- Job: close the underside of a sensor head on top of an outdoor robot's tower, and carry an inertial unit inside it.
- Datum: the head's centre, in mm; y runs rearward.
- Above: the head, 240 (x) x 258 (y) with corners cut by 22. Its floor is 4 thick, with an opening of 156 x 174.
- Below: a frame of 20 mm slotted profile, centre lines at x ±112.5 and y ±122. M5 screws at (±91, ±122) go down through head and part into its slots.
- Four depth cameras stand on the head's floor. Their M4 screws come from below at (±50, ±100) and (±91, ±50).
- Inertial unit: 40 x 40 at (0, 30), M4 threads at (0, 20) and (0, 40).
- Six leads, up to 6 mm thick with plugs up to 12 x 12, pass down through it.
- Load: 0.95 kg of sensors, tripled by bumps. Two a year.

An inertial unit wants a base that does not flex, and the head's own floor is open in the middle. A 3 mm 5052 plate closes it and sits clamped between head and frame. It has the head's outline, cut corners included, so it ends in line with the head's sides.

The plate is flat and comes off the laser with all its holes. The four frame screws pass through 5.5 mm holes. The camera screws go through plate and head floor together, so they also tie the two into one unit that can be built on the bench.

The leads share one 44 mm hole at (0, -32), which leaves room for a rubber grommet; the largest plug measures 17 mm across its corners and passes easily. The hole's edge is 20 mm from the inertial unit. The sensors' 28 N, at three times their weight, need no stiffening.

CAD program (CadQuery, mm):

```python
"""Roof plate."""

import cadquery as cq

TOWER_Y = (-196, 48)
TOWER_SPAN = TOWER_Y[1] - TOWER_Y[0]
PLATE = 3
HEAD = (240, 258, 45)
HEAD_CORNER = 22
HEAD_SCREW_X = 91
ROOF_HOLE = 44
ROOF_HOLE_Y = -32
IMU_Y = 30
DEPTH_SCREW = (50, 28)
CLEAR = {3: 3.4, 4: 4.5, 5: 5.5, 6: 6.6, 8: 9}


def grid(xs, ys):
    return [(x, y) for x in xs for y in ys]


def both(size):
    return (-size, size)


IMU = (40, 40, 20)


def base_holes(size):
    """The M4 holes in a unit's underside."""
    return grid([0], both(size[1] / 2 - 10))


HEAD_SCREWS = grid(both(HEAD_SCREW_X), both(TOWER_SPAN / 2))
HEAD_FACES = [size / 2 - 1 for size in HEAD[:2]]

DEPTH_SCREWS = grid(both(DEPTH_SCREW[0]), both(HEAD_FACES[1] - DEPTH_SCREW[1])) + grid(
    both(HEAD_FACES[0] - DEPTH_SCREW[1]), both(DEPTH_SCREW[0])
)
IMU_SCREWS = [(x, IMU_Y + y) for x, y in base_holes(IMU)]

result = (
    cq.Workplane("XY", origin=(0, 0, -PLATE))
    .box(HEAD[0], HEAD[1], PLATE, centered=(True, True, False))
    .edges("|Z")
    .chamfer(HEAD_CORNER)
    .faces(">Z")
    .workplane(origin=(0, 0, 0))
    .pushPoints(HEAD_SCREWS)
    .hole(CLEAR[5])
    .pushPoints(DEPTH_SCREWS + IMU_SCREWS)
    .hole(CLEAR[4])
    .pushPoints([(0, ROOF_HOLE_Y)])
    .hole(ROOF_HOLE)
)
```
